- The rotating disc of a holding brake. Springs clamp it between two flat steel faces to hold 19.6 N m.
- Datum: shaft axis and the fixed plate's face, z = 0, with z toward the armature.
- Fixed plate: 30 to 53 mm in radius, 3.8 mm thick, ahead of z = 0.
- Armature: 20.5 to 53 mm in radius. It closes at z = 4.00 with 870 N and lifts 0.12 mm.
- Three posts come in to a 45.8 mm radius.
- Steel hub: twelve teeth, 5.4 mm wide, root radius 21 and tip radius 24 mm, from z = -13.6 to 2.4. The disc must slide on it, and is pushed over it blind in assembly.
- Friction 0.35 at least and about 0.4 at most, up to 150 °C. That can load the teeth with 29 N m.
- Quantity: 20,000 a year.

Torque comes from friction and radius, so the disc touches only on a ring from 38 to 45 mm. Its mean radius is 41.6 mm, and at 0.35 friction it holds 2 x 870 x 0.0416 x 0.35 = 25 N m. The contact pressure is about 0.5 MPa. Both sides are stepped back 0.55 mm inside the ring.

The whole disc is hot-pressed from phenolic friction compound, teeth included, and needs no bonded lining. Both faces are then cut to the 4 mm thickness, because that dimension enters the brake's gap.

Without a boss, the teeth would be only 2.9 mm long. A boss 27.5 mm in radius runs 5 mm forward through the plate's bore and makes them 8.45 mm long. At 29 N m the engaged flanks then see about 8 MPa. The teeth have draft, about 0.1 to 0.2 mm of play a flank for sliding, and a wider mouth that finds the hub.

The part in build123d (millimetres):

```python
"""Friction disc."""

from build123d import *

DISC_T = 4
DISC_R = 45
LINING_IN = 38
LINING_STEP = 0.55
DISC_BOSS_R, DISC_BOSS_L = 27.5, 5
SPLINES = 12
SPLINE_ROOT = 21
SPLINE_TIP = 24
SPLINE_W = 5.4


def section(points):
    """The half section of a round body."""
    with BuildSketch(Plane.XZ) as half:
        with BuildLine():
            Polyline(*[p[:2] for p in points], close=True)
        make_face()
        for r, z, radius in [p for p in points if len(p) == 3]:
            fillet(half.vertices().sort_by_distance((r, z, 0))[0], radius)
    return half.sketch


def spline_outline(play=0.0):
    with BuildSketch() as plan:
        with PolarLocations(SPLINE_ROOT, SPLINES):
            RectangleRounded(2 * (SPLINE_TIP - SPLINE_ROOT + 1.5 * play), SPLINE_W + 2 * play, 0.6)
        Circle(SPLINE_ROOT + 1.5 * play)
    return plan.sketch


stock = 0.0

with BuildPart() as disc:
    revolve(section([(0, -DISC_BOSS_L), (DISC_BOSS_R - 0.3, -DISC_BOSS_L), (DISC_BOSS_R, LINING_STEP, 1.5), (LINING_IN - 1, LINING_STEP), (LINING_IN, -stock), (DISC_R - 0.1, -stock),
                     (DISC_R, DISC_T + stock), (LINING_IN, DISC_T + stock), (LINING_IN - 1, DISC_T - LINING_STEP), (0, DISC_T - LINING_STEP)]), Axis.Z)
    # The teeth have draft, and a mouth that leads the hub in
    for z, play in ((-DISC_BOSS_L, 0.8), (1 - DISC_BOSS_L, 0.18), (DISC_T, 0.08)):
        with BuildSketch(Plane.XY.offset(z)):
            add(spline_outline(play))
    loft(ruled=True, mode=Mode.SUBTRACT)

result = disc.part
```
